Short uprights carry the upper frame of a storage rack over its controls cabinet. Each stands between two horizontal members of 30 mm slotted profile whose facing sides are 275 mm apart; both have an 8 mm slot running sideways, centred on the post. The load is at most 700 N downward, a quarter of the full rack. Thin covers are screwed to the posts' sides at heights settled on assembly. The joints must be tightened from the side, as both ends are covered. Four go into each rack, so 160 are needed a year, for a cleanroom.

Sides that take cover screws at any height call for slotted profile, and 30 x 30 mm matches the members above and below. It is sawn to 275 mm, so its end faces carry the 700 N directly; of their 406 mm², about 260 mm² bears on the members, clear of the slot and the rounded edges, and that is 2.7 MPa.

The ends are hidden between the members, so a screw along the core could not be reached. Each end instead gets an oblique anchor connector, which is tightened from the post's side and pulls on a nut in the member's slot. It needs one 11 mm cross bore, 13 mm from the end.

The bores go right through. That is one plain drilling step, and the post can be fitted either end up or turned half round, so all four are the same piece. Black anodised 6063 needs no further finish.

The part in build123d (millimetres):

```python
"""Base post."""

from build123d import *

P = 30
SLOT_OPEN, SLOT_LIP, SLOT_WIDE, SLOT_WALL, SLOT_DEEP = 8.2, 2.1, 16.5, 4.8, 9
CORE_D, PROFILE_R = 6.8, 2
ANCHOR_D = 11
ANCHOR_IN = 13
BASE_Z = 100
WAIST_Z = 405
FLOOR_Z = BASE_Z + P
X = Vector(1, 0, 0)
LOW = (Align.CENTER, Align.CENTER, Align.MIN)
CUT = Mode.SUBTRACT


def facing(at, normal, along=None):
    return Location(Plane(at, x_dir=along, z_dir=normal))


def row(count, pitch, middle=0):
    return [middle + (k - (count - 1) / 2) * pitch for k in range(count)]


def boss(points, way, d, length, mode=Mode.ADD):
    with Locations(*[facing(p, way) for p in points]):
        Cylinder(d / 2, length, align=LOW, mode=mode)


def drill(points, way, d, depth):
    boss(points, way, d, depth, CUT)


def circles(points, d, mode=CUT):
    with Locations(*points):
        Circle(d / 2, mode=mode)


def both_sides(half):
    return [*half, *[(-x, y) for x, y in half[::-1]]]


def profile_section(cells):
    """Profile 30 x 30, or 30 x 60 with its long side along x."""
    floor = SLOT_WIDE / 2 - (SLOT_DEEP - SLOT_WALL)
    half = [(SLOT_OPEN / 2, 1), (SLOT_OPEN / 2, -SLOT_LIP), (SLOT_WIDE / 2, -SLOT_LIP), (SLOT_WIDE / 2, -SLOT_WALL), (floor, -SLOT_DEEP)]
    cores = row(cells, P)
    slots = [Location((x, s * P / 2), 90 - 90 * s) for x in cores for s in (-1, 1)] + [Location((s * cells * P / 2, 0), -90 * s) for s in (-1, 1)]
    with BuildSketch() as section:
        RectangleRounded(cells * P, P, PROFILE_R)
        with Locations(*slots):
            Polygon(*both_sides(half)[::-1], align=None, mode=CUT)
        circles([(x, 0) for x in cores], CORE_D)
        if cells == 2:
            RectangleRounded(8.5, P - 5, 1, mode=CUT)
    return section.sketch


length = WAIST_Z - FLOOR_Z
anchors = 2
cells = 1

with BuildPart() as part:
    extrude(profile_section(cells), amount=length)
    if anchors:
        drill([(-P, 0, z) for z in (ANCHOR_IN, length - ANCHOR_IN)[:anchors]], X, ANCHOR_D, 2 * P)

result = part.part
```
